Along each side of a delivery robot's electrics bay, a support must hold up the edge of the load deck and give the outer covers something to screw to. Sizes are from the robot's middle: the bay's floor is at 238 mm height and the top plate's underside at 397; the covers' inner face is 271 mm out, with M4 screws at 20 and 240 mm fore and aft, 300 and 381 high. M4 screws come up through the floor at 254 out, at 0 and 240 fore and aft. M5 deck screws come down at 232 out and 268 fore and aft. A service opening in the top plate, 420 mm long, reaches out to 246 and must stay free. The whole deck load of 400 N may rest on one side. The bay is dry, and 600 supports are needed a year.

Floor, cover and top plate are three flat faces in a row, so a channel folded from one sheet meets them all. It is 2 mm aluminium, laser-cut, 560 mm long and 159 mm high.

- The foot is 27 mm wide and takes the floor's screws.
- The upper lip is 52 mm wide at its ends, to reach the deck screws. Over the middle 420 mm it steps back to 22 mm, which puts its edge 249 mm out, 3 mm behind the opening's edge.
- The web has two windows of 180 x 109 mm to save weight. They leave 200 mm of its length standing: 400 N on 400 mm² is 1 MPa. But the load sits on the lip, inboard of the web. With all of it on the edge of the 22 mm ledge, 21 mm from the web's middle, 8400 N mm on 200 x 2 mm add 63 MPa in bending. The sheet, 5052-H32, yields at about 160 MPa, so the web holds.

The windows keep 20 mm away from the lines of cover screws. All threads are pressed-in nuts, because 2 mm of aluminium is too thin for a lasting M4 or M5 thread and the covers come off for service. The channel is anodised.

The model, in build123d:

```python
"""Side frame."""

from functools import cache
from math import radians, tan
from build123d import *

def both(v):
    return (-v, v)


def grid(xs, ys):
    return [(x, y) for x in xs for y in ys]


COVER_T, PLATE_T = 1.5, 3
CLINCH = {3: (4.2, 6.3, 1.5), 4: (5.4, 7.9, 2), 5: (6.4, 8.7, 2), 6: (8.7, 11, 4)}  # self-clinching nuts: hole, body, height
BASE_W = 545
LID_TOP = 190
SLOT_H = 45
TOP_Z = 400
FLOOR_Z = LID_TOP + SLOT_H
TOP_PLATE_Z = TOP_Z - PLATE_T
FLOOR_TOP = FLOOR_Z + PLATE_T
SIDE = BASE_W / 2
COVER_SCREW_Y = (-240, -20, 20, 240)
UPPER_SCREW_Z = 300
BAND_SCREW_Z = 381
FRAME_T, FRAME_L, FRAME_FOOT, FRAME_LIP, FRAME_LEDGE = 2, 560, 27, 52, 22
FRAME_X = SIDE - COVER_T
FRAME_SCREWS = grid(both(254), (-240, 0, 240))
BAY_OPENING = (168, 420)
DECK_SCREW_Y = 268
DECK_OUTER_X = 232


def folded(points, t, radii):
    """Section of a folded sheet: one face runs through the points with these radii, and the metal lies to its left."""
    p = [Vector(point) for point in points]
    with BuildSketch() as section:
        with BuildLine():
            at = p[0]
            for corner, ahead, radius in zip(p[1:], p[2:], radii if isinstance(radii, (list, tuple)) else [radii] * len(p)):
                before, after = (corner - at).normalized(), (ahead - corner).normalized()
                reach = radius * tan(radians(before.get_angle(after)) / 2)
                flat, at = Line(at, corner - before * reach), corner + after * reach
                TangentArc(flat @ 1, at, tangent=before)
            Line(at, p[-1])
            offset(amount=t, side=Side.LEFT)
        make_face()
    return section.sketch


def holes(*groups):
    """Round holes for a flat outline: each group is a diameter and its places."""
    with BuildSketch() as pattern:
        for d, places in groups:
            with Locations(*places):
                Circle(d / 2)
    return pattern.sketch


@cache
def make_side_frame():
    """Channel that carries the deck's edge and the covers' screws; x = 0 is its outer face, and z = 0 the bay's floor."""
    high = TOP_PLATE_Z - FLOOR_TOP
    with BuildPart() as frame:
        extrude(Plane.XZ * folded([(-FRAME_FOOT, 0), (0, 0), (0, high), (-FRAME_LIP, high)], FRAME_T, 2 * FRAME_T), FRAME_L / 2, both=True)
        with BuildSketch(Plane.YZ):
            add(holes((CLINCH[4][0], grid(COVER_SCREW_Y, (UPPER_SCREW_Z - FLOOR_TOP, BAND_SCREW_Z - FLOOR_TOP)))))
            with Locations(*grid(both(130), [high / 2])):
                RectangleRounded(180, high - 50, 15)
        extrude(amount=-FRAME_T, mode=Mode.SUBTRACT)
        extrude(holes((CLINCH[4][0], [(x - FRAME_X, y) for x, y in FRAME_SCREWS if x > 0])), FRAME_T, mode=Mode.SUBTRACT)
        with BuildSketch(Plane.XY.offset(high)):
            add(holes((CLINCH[5][0], grid([DECK_OUTER_X - FRAME_X], both(DECK_SCREW_Y)))))
            with Locations((-FRAME_LIP, 0)):  # the lip stands back from the service opening
                RectangleRounded(2 * (FRAME_LIP - FRAME_LEDGE), BAY_OPENING[1], 10)
        extrude(amount=-FRAME_T, mode=Mode.SUBTRACT)
    return frame.part


result = make_side_frame()
```
